- Job: support the pin through which a hydraulic cylinder pushes a track unit's tension arm. One on each side of the cylinder's eye.
- Pin: 40 mm nominal, held at both ends in the arm's cheeks.
- Datum: the arm's middle plane. The eye reaches 22.5 mm to each side and swings a little. The cheeks' inner faces are at 78 mm.
- Push: up to 108 kN, half to each side.
- Room: with the rod drawn in, the cylinder's barrel, 105 mm across, ends 56 mm from the pin's axis.
- Open to mud.
- 400 a year.

Without support, the pin would span 156 mm between the cheeks with the push in its middle. A boss that reaches from the cheek almost to the eye takes the load where it enters. It is 54.5 mm long and leaves 1 mm beside the eye, enough for it to swing and too little for it to wander.

If the pin bore only on the inner end, the boss would be a cantilever with 54 kN x 54 mm = 2.9 kN m. A tube of 70 mm outside and 40 inside then sees 98 MPa. S355 does that and welds well to the cheek. The 35 mm radius is also well inside the 56 mm to the barrel.

It is turned from hollow bar. The bore is finished after welding, in line through both bosses and cheeks, so that the pin slides in.

The model, in build123d:

```python
"""Arm boss. Its end beside the eye lies on z = 0, 23.5 mm from the arm's middle plane; +z points to the cheek."""

import math
from build123d import *

T19 = 19.05
CHEEK_W = 97
JAW_W = CHEEK_W - T19
PIN_D = 40
PIN_BOSS_D = 70
EYE_GAP_W = 23.5


def outline(corners):
    """A face through corners, each sharp, rounded or chamfered."""
    points, cuts = [Vector(*c[:2]) for c in corners], []
    for k, (corner, here) in enumerate(zip(corners, points)):
        back, on = (points[k - 1] - here).normalized(), (points[(k + 1) % len(points)] - here).normalized()
        size, half = corner[2] if len(corner) > 2 else 0, math.radians(back.get_angle(on)) / 2
        reach = size / math.tan(half) if size > 0 else -size
        crown = here + (back + on).normalized() * (size / math.sin(half) - size) if size > 0 else None
        cuts.append((here + back * reach, crown, here + on * reach))
    with BuildSketch() as sketch:
        with BuildLine():
            for (start, crown, end), following in zip(cuts, cuts[1:] + cuts[:1]):
                if crown is not None:
                    ThreePointArc(start, crown, end)
                elif start != end:
                    Line(start, end)
                if (following[0] - end).length > 1e-6:
                    Line(end, following[0])
        make_face()
    face = sketch.face()
    return face if face.normal_at().Z > 0 else -face


def section(corners):
    """The half section (radius, z) of a round piece."""
    return Plane.XZ * outline(corners)


def ring(bore, outside, z0, z1, edge=1):
    return section([(bore / 2, z0, -edge if bore else 0), (outside / 2, z0, -edge), (outside / 2, z1, -edge), (bore / 2, z1, -edge if bore else 0)])


length = JAW_W - EYE_GAP_W

with BuildPart() as boss:
    revolve(ring(PIN_D, PIN_BOSS_D, 0, length), Axis.Z)

result = boss.part
```
